- A soft layer between a steel hold-down bar and a row of eight battery cells in a farm carrier.
- The bar's underside is 2.5 mm above the cells' tops. It is 50 mm wide, of which the middle 41 is flat between its bends. It is a channel of 1.9 mm steel, 26 mm high, and is screwed only at its ends, 605 mm apart.
- The row is 583 mm long. Each cell has a vent in the middle of its top, the first 36 from the row's end, then every 73. The bar has a 22 mm hole over each.
- Cell heights differ by a few tenths of a millimetre, and every cell must be held.
- It must stay in place while the bar is lowered onto the cells.
- Years of vibration in a warm, closed, dry case. 200 a year.

Steel on eight cells of unequal height would press on the tallest and let the others rattle. Rubber sheet 3 mm thick in a 2.5 mm gap would have to be squeezed by 0.5 mm, or 17 %. Solid EPDM, with a modulus of 2.5 MPa or more, takes at least 8 kN for that over the strip's 20 300 mm², and the bar, held only at its ends, bows by 0.5 mm under as little as 440 N. It would press on the end cells and leave the middle ones loose.

So the strip is soft closed-cell EPDM sponge, 4 mm thick. Squeezed by 1.5 mm, or 38 %, at about 40 kPa, that pushes with 0.8 kN at most. The bar then bows by some 0.6 mm, and the 0.9 mm of squeeze left at the middle covers a few tenths of difference between cells. I choose EPDM because it stands heat and years well. Like any sponge it takes a set under a steady squeeze. If that costs it half of the 1.5 mm, push and bow halve too, and some 0.45 mm of squeeze is left at the middle, which still covers a few tenths.

The strip is 583 mm long, the whole row, so that the end cells are held like the rest. It is 40 mm wide and so lies on the flat 41 mm of the bar without climbing into the bends. It is glued there before the bar goes on.

Eight holes of 22 mm match those in the bar; a smaller hole would leave a rubber lip over a vent that has to blow freely. The shape is flat and simple, so it is laser-cut from sheet and needs no mould.

The model, in build123d:

```python
"""Hold-down pad. Its glued face is z = 0; x = 0 is the middle of the bar, 289.5 mm from the row's front end and 2 mm off the row's middle."""

from build123d import *

SHEET = 1.9
CELL = (72, 174, 204)
CELL_ROW = 8
CELL_FRONT = -468
HOLD_DOWN_PAD = 4  # soft closed-cell EPDM sponge, drawn unsqueezed; the gap under the bar is 2.5
FILM, SHIMS = 1, 4  # a self-adhesive separator lies between each two cells; those at the front of a row are added or left out until the end pads are squeezed a third
CELL_PITCH = CELL[0] + FILM
CELL_BACK = CELL_FRONT + CELL_ROW * CELL_PITCH - FILM
END_GAP = 4
HOLD_DOWN = (50, 26)
CELL_VENT = 22
DOWN = (Align.CENTER, Align.CENTER, Align.MAX)


def sunk(places, depth):
    """The same places, so much deeper in the work."""
    return [p * Pos(0, 0, -depth) for p in places]


def drill(places, d, depth, above=0.5):
    with Locations(*sunk(places, -above)):
        Cylinder(d / 2, depth + above, align=DOWN, mode=Mode.SUBTRACT)


def block(x, y, z, mode=Mode.ADD):
    """A box between two values on each axis."""
    with Locations((sum(x) / 2, sum(y) / 2, sum(z) / 2)):
        Box(*(abs(b - a) for a, b in (x, y, z)), mode=mode)


CELL_X = [CELL_FRONT + CELL[0] / 2 + n * CELL_PITCH for n in range(CELL_ROW)]
SEPARATOR_X = [*(CELL_FRONT - n * FILM for n in range(SHIMS, 0, -1)), *(x + CELL[0] / 2 for x in CELL_X[:-1])]
CLAMP_X = (SEPARATOR_X[0] - END_GAP, CELL_BACK + END_GAP)
STACK_MID = sum(CLAMP_X) / 2
CELL_VENTS = [Pos(x - STACK_MID, 0, SHEET) for x in CELL_X]

with BuildPart() as pad:
    block((CELL_FRONT - STACK_MID, CELL_BACK - STACK_MID), (5 - HOLD_DOWN[0] / 2, HOLD_DOWN[0] / 2 - 5), (-HOLD_DOWN_PAD, 0))
    drill(CELL_VENTS, CELL_VENT, SHEET + HOLD_DOWN_PAD)

result = pad.part
```
